Bend and tool axes of a robot wrist cross inside this piece. Take that point as origin, x right along the bend axis, y forward along the tool axis.

- x = 23.5: reducer output that turns the piece, 38 mm across, eight M5 threads on 27 mm. Peak 29 N m.
- x = -26.5: flange of a bearing sleeve, 37 mm pilot, six M3 on 43.5 mm.
- y = 33: flange of a second sleeve, 27 mm pilot, four M3 on 33.5 mm.
- y = 52.5: tool reducer, 62 mm across, 42 mm pilot, ten M3 on 56 mm.
- x = -35: left cheek of the fork, with a slot 4.76 mm wide at y = 46.5 to 51.5. A key pushed through it along x must enter the piece when the bend stands at zero.

Two mitre gears, one from each sleeve, mesh at the origin in grease that must be renewable. The piece swings ±135° in a fork: bosses of 38.5 mm radius stand 28.5 mm out on either side, and the cheeks beyond them 35 mm. Quantity: 1,000 a year.

Three bores must meet on two crossing axes, and the outside has a waist. The body is therefore A356, cast to its outer shape in a package of sand cores, with the bores cut afterwards.

It is 53 mm wide at the bend axis, 2 mm clear of each fork boss. The neck stays 52 mm across until it is past the bosses, at y = 40, and only then widens to 66 mm for the tool reducer. The thinnest ring, 52 outside and 42 inside, sees under 4 MPa at 29 N m.

The reducer's output bolts to a web 5 mm thick. Eight M5 at 5 kN, with friction of 0.12 at 13.5 mm radius, hold 65 N m. A 10 mm hole reamed through the web carries the bend axis from one side to the other, so that both seats line up.

An M6 hole lets grease in to the gears, and an M10 hole lets it out.

The model, in FreeCAD:

```python
"""Wrist body."""

import math
import FreeCAD as App
import Part
from FreeCAD import Vector

FLANGE_Y = 95
NOTCH_W = 4.76  # two notches across each joint line up on a key when the axis stands at zero
PITCH = {3: 0.5, 4: 0.7, 5: 0.8, 6: 1, 8: 1.25, 10: 1.5, 20: 2.5}
CLEAR = {3: 3.4, 4: 4.5, 5: 5.5, 6: 6.6, 8: 9, 10: 11}
MIDDLE = [(0, 0)]


def frame(origin, x_dir, z_dir):
    return App.Placement(origin, App.Rotation(x_dir, z_dir.cross(x_dir), z_dir, "ZXY"))


def yz(x, y=0, z=0):
    return frame(Vector(x, y, z), Vector(0, 1, 0), Vector(1, 0, 0))


def ahead(y, x=0, z=0):
    return frame(Vector(x, y, z), Vector(1, 0, 0), Vector(0, 1, 0))


def leftward(x, y=0, z=0):
    return frame(Vector(x, y, z), Vector(0, 1, 0), Vector(-1, 0, 0))


def polar(radius, angle):
    return radius * math.cos(math.radians(angle)), radius * math.sin(math.radians(angle))


def ring(circle, count, first=0):
    return [polar(circle / 2, first + 360 * k / count) for k in range(count)]


def outline(corners):
    """A face in the XZ plane through corners (u, v) or (u, v, radius)."""
    points = [Vector(c[0], 0, c[1]) for c in corners]
    count = len(points)
    ends, arcs = [], []
    for i, corner in enumerate(corners):
        p = points[i]
        if len(corner) > 2:
            radius = corner[2]
            a = (points[i - 1] - p).normalize()
            b = (points[(i + 1) % count] - p).normalize()
            half = a.getAngle(b) / 2
            reach = radius / math.tan(half)
            start, end = p + a * reach, p + b * reach
            middle = p + (a + b).normalize() * (radius / math.sin(half) - radius)
            ends.append((start, end))
            arcs.append(Part.Arc(start, middle, end).toShape())
        else:
            ends.append((p, p))
            arcs.append(None)
    edges = []
    for i in range(count):
        if arcs[i]:
            edges.append(arcs[i])
        edges.append(Part.LineSegment(ends[i][1], ends[(i + 1) % count][0]).toShape())
    return Part.Face(Part.Wire(edges))


def turned(profile, plane=App.Placement()):
    """Revolves corners (radius, height) about a plane's normal."""
    solid = outline(profile).revolve(Vector(0, 0, 0), Vector(0, 0, 1), 360)
    if solid.Volume < 0:
        solid.reverse()
    return solid.transformed(plane.toMatrix())


def boss(plane, d, height):
    """A round boss, from a plane down against its normal."""
    return Part.makeCylinder(d / 2, height, Vector(0, 0, -height)).transformed(plane.toMatrix())


def cutter(d, depth, lead=0, pitch=0):
    """What one hole of a feature takes away, below z = 0."""
    r, floor = d / 2, -depth
    profile = [(0, 0), (r + lead, 0), (r, -lead)] if lead else [(0, 0), (r, 0)]
    profile += [(r, floor)]
    if pitch:  # the tap drill runs on for three pitches
        core = r - pitch / 2
        profile += [(core, floor), (core, floor - 3 * pitch)]
        floor -= 3 * pitch + core * math.tan(math.radians(20))
    return turned(profile + [(0, floor)])


def feature(plane, spots, tool):
    """A tool at each of the spots on a plane."""
    places = [plane * App.Placement(Vector(u, v, 0), App.Rotation()) for u, v in spots]
    return [tool.transformed(place.toMatrix()) for place in places]


def seat(plane, d, depth, lead=0.8):
    """An H7 bore with a lead-in."""
    return feature(plane, MIDDLE, cutter(d, depth, lead))


def drilled(plane, spots, d, depth):
    return feature(plane, spots, cutter(d, depth))


def notched(plane, angle, inner, outer, depth):
    """A radial zero notch, round at its inner centre and open at the outer end."""
    slot = Part.makeBox(outer - inner, NOTCH_W, depth, Vector(inner, -NOTCH_W / 2, -depth))
    slot = slot.fuse(Part.makeCylinder(NOTCH_W / 2, depth, Vector(inner, 0, -depth))).removeSplitter()
    turn = App.Placement(Vector(0, 0, 0), App.Rotation(Vector(0, 0, 1), angle))
    return [slot.transformed((plane * turn).toMatrix())]


def tapped(plane, spots, size, depth, through=False):
    return feature(plane, spots, cutter(size, depth, pitch=0 if through else PITCH[size]))


SIDE_X = 46
UNIT_L = 26.5
UNIT_PILOT = 42
UNIT_SPOTS = ring(56, 10, 18)
OUTPUT_D = 38
OUTPUT_SPOTS = ring(27, 8, 22.5)
UNIT_FLANGE = 4
BEND_UNIT_X, FORK_BOSS_X, FORK_BOSS_R = SIDE_X + UNIT_FLANGE, 28.5, 38
WRIST_R, WRIST_HALF, NECK_R, NECK_FLOOR = 35, FORK_BOSS_X - 2, 33, 33
TOOL_T = 16
TURN_UNIT_Y = FLANGE_Y - TOOL_T - UNIT_L
TURN_SLEEVE_PILOT, TURN_SLEEVE_SPOTS = 27, ring(33.5, 4, 45)
CROSS_SLEEVE_PILOT, CROSS_SLEEVE_SPOTS = 37, ring(43.5, 6, 30)
OUTPUT_X, OUTPUT_WALL = BEND_UNIT_X - UNIT_L, 5
GEAR_INLET, GEAR_OUTLET = (frame(Vector(0, *polar(WRIST_R + 1, angle)), Vector(1, 0, 0), Vector(0, *polar(1, angle))) for angle in (135, 225))  # the mitre gears run in grease
WRIST_CUTS = {
    "output seat": seat(yz(WRIST_HALF), OUTPUT_D, WRIST_HALF - OUTPUT_X, lead=0.5),
    "output screws": drilled(yz(OUTPUT_X), OUTPUT_SPOTS, CLEAR[5], OUTPUT_WALL),
    "cross sleeve seat": seat(leftward(-WRIST_HALF), CROSS_SLEEVE_PILOT, WRIST_HALF + OUTPUT_X - OUTPUT_WALL, lead=0.5),
    "datum hole": drilled(leftward(OUTPUT_X - OUTPUT_WALL), MIDDLE, 10, WRIST_HALF + 3 - OUTPUT_X + OUTPUT_WALL),  # carries axis B from one side to the other
    "cross sleeve screws": tapped(leftward(-WRIST_HALF), CROSS_SLEEVE_SPOTS, 3, 11),
    "turn unit seat": seat(ahead(TURN_UNIT_Y), UNIT_PILOT, TURN_UNIT_Y - NECK_FLOOR, lead=0.5),
    "turn sleeve seat": seat(ahead(NECK_FLOOR), TURN_SLEEVE_PILOT, NECK_FLOOR - 10, lead=0.5),
    "turn sleeve screws": tapped(ahead(NECK_FLOOR), TURN_SLEEVE_SPOTS, 3, 8),
    "turn unit screws": tapped(ahead(TURN_UNIT_Y), UNIT_SPOTS, 3, 6.5),
    "B notch": notched(ahead(TURN_UNIT_Y), 180, NECK_R - 4.5, NECK_R + 4, 12),
    "grease inlet": tapped(GEAR_INLET, MIDDLE, 6, 8),
    "grease way": drilled(GEAR_INLET, MIDDLE, 5, 21),
    "grease outlet": tapped(GEAR_OUTLET, MIDDLE, 10, 19, through=True)}


def wrist_skin():
    skin = turned([(0, -WRIST_HALF), (WRIST_R, -WRIST_HALF, 3), (WRIST_R, WRIST_HALF, 3), (0, WRIST_HALF)], yz(0))
    waist, collar = WRIST_HALF - 0.5, FORK_BOSS_R + 2
    neck = turned([(0, 0), (waist, 0), (waist, collar, 2), (NECK_R, collar + 2, 2), (NECK_R, TURN_UNIT_Y), (0, TURN_UNIT_Y)], ahead(0))
    skin = skin.fuse(neck).removeSplitter()
    skin = skin.fuse(boss(GEAR_INLET, 12, 4))
    skin = skin.fuse(boss(GEAR_OUTLET, 18, 4))
    return skin.removeSplitter()


wrist = wrist_skin()
for tools in WRIST_CUTS.values():
    wrist = wrist.cut(tools)

result = wrist.removeSplitter()
Part.show(result)
```
